- Carries the idler of a 3D printer's bed belt and tensions the belt by tilting.
- Datum: the pivot's axis, along x; y back, z up.
- Pivot: an M3 screw through two fixed cheeks, 10.6 mm apart inside and 20 mm outside, rounded to a 4.5 mm radius over the pivot.
- Idler: 13 mm across, 9 mm wide, on an M3 screw at z = 15. The belt's back runs 5.5 mm from its axis. The belt pulls it backward with up to 100 N.
- Tension screw: M3, along y at z = -15; it pushes on the lever's front face, which lies at y = -7, and has 3 mm to go.
- The frame member's face is at y = -11, up to z = 23. The bed's belt clamp comes forward to y = 10.
- 100 a year, indoors.

Idler and screw are each 15 mm from the pivot. As the lever tilts, its front face bears on the upper edge of the screw's tip, 13.9 mm below the pivot, so 3 mm of screw tilt the lever by 13 degrees and move the idler 3.4 mm. At full tilt the belt pulls 14.6 mm above the pivot, and the screw bears on the face 12.6 mm below it, measured along the lever. So the screw feels 100 x 14.6 / 12.6 = 116 N and the pivot 215 N.

The lever is 14 mm deep. Between the cheeks it is 10 mm wide, which leaves 0.3 mm each side. At the pivot hole the bending stress is 100 x 15 / 322 = 4.7 MPa, easy for solid ABS. I print it lying on its side, so the beads run along the lever and no layer joint is pulled apart.

Above the cheeks it widens to 17 mm and forks round the idler, with 4 mm a side. The idler's screw ends in a threaded insert in one of these sides. The shoulders start at z = 5, just clear of the cheeks.

The corners are cut by 3 mm. At full tilt this keeps them just clear of the frame member; a square corner would run into it.

The rear edge of the fork's floor has a 3 mm bevel between the fork's sides. Left square, it would rise at full tilt to 5.4 mm below the idler's axis, and the belt's lower run, which needs 5.5 mm, would rub on it. With the bevel the floor stays 6.0 mm below the axis, which leaves the belt 0.5 mm.

The part in build123d (millimetres):

```python
"""Y idler lever. About its pivot."""

import math
from build123d import *

M3_CLEAR = 3.4
INSERT_D = 4
INSERT_L = 4
PULLEY_FLANGE = 13
IDLER_W = 9
FORK_HALF = IDLER_W / 2 + INSERT_L  # an idler runs on an M3 screw, which ends in an insert in the fork's far side
Y_BELT_Z = 42
TENSION_Z = 12
LEVER_PIVOT_Z = 27
LEVER_W = 10
LEVER_D = 14
CHEEK_R = 4.5
CUT = Mode.SUBTRACT
LOW = (Align.CENTER, Align.CENTER, Align.MIN)
RIGHT, LEFT, BACK, FRONT, UP, DOWN = (Vector(v) for v in ((1, 0, 0), (-1, 0, 0), (0, 1, 0), (0, -1, 0), (0, 0, 1), (0, 0, -1)))


def block(x, y, z, mode=Mode.ADD):
    """A box between two values on each axis."""
    with Locations(Vector(*[sum(span) / 2 for span in (x, y, z)])):
        Box(*[abs(b - a) for a, b in (x, y, z)], mode=mode)


def boss(d, at, way, length, mode=Mode.ADD):
    with Locations(Plane(at, z_dir=way)):
        Cylinder(d / 2, length, align=LOW, mode=mode)


def hole(d, at, way, depth, lead=0):
    """A hole from its mouth inward, with a lead-in chamfer if asked."""
    boss(d, at, way, depth, CUT)
    if lead:
        with Locations(Plane(at, z_dir=way)):
            Cone(d / 2 + lead, d / 2, lead, align=LOW, mode=CUT)


def insert_hole(at, way, depth=INSERT_L + 2):
    hole(INSERT_D, at, way, depth)


def prism(axis, outline, span, mode=Mode.ADD):
    """An outline in the two other coordinates, extruded along an axis between two values."""
    k = "xyz".index(axis)
    face = Face(Wire.make_polygon([(*p[:k], span[0], *p[k:]) for p in outline]))
    extrude(face, amount=abs(span[1] - span[0]), dir=[(i == k) * math.copysign(1, span[1] - span[0]) for i in range(3)], mode=mode)


def bevelled(x, y, c):
    """A rectangle's outline with its corners cut by c."""
    return [(x[0] + c, y[0]), (x[1] - c, y[0]), (x[1], y[0] + c), (x[1], y[1] - c), (x[1] - c, y[1]), (x[0] + c, y[1]), (x[0], y[1] - c), (x[0], y[0] + c)]


def about(half, middle=0):
    return middle - half, middle + half


idler, tail, neck = Y_BELT_Z - LEVER_PIVOT_Z, TENSION_Z - LEVER_PIVOT_Z - 5, CHEEK_R + 0.5
floor, rear = idler - PULLEY_FLANGE / 2 - 0.6, LEVER_D / 2
with BuildPart() as lever:
    prism("x", bevelled(about(LEVER_D / 2), (tail, idler + 6), 3), about(FORK_HALF))
    for a in (-1, 1):
        block((a * LEVER_W / 2, a * FORK_HALF), about(LEVER_D / 2), (tail, neck), CUT)
    prism("x", [(-rear, floor), (rear - 3, floor), (rear, floor - 3), (rear, idler + 6), (-rear, idler + 6)], about(IDLER_W / 2), CUT)  # the bevel clears the belt's lower run at full tilt
    for z in (0, idler):
        hole(M3_CLEAR, (FORK_HALF, 0, z), LEFT, 2 * FORK_HALF)
    insert_hole((-FORK_HALF, 0, idler), RIGHT, INSERT_L)

result = lever.part
```
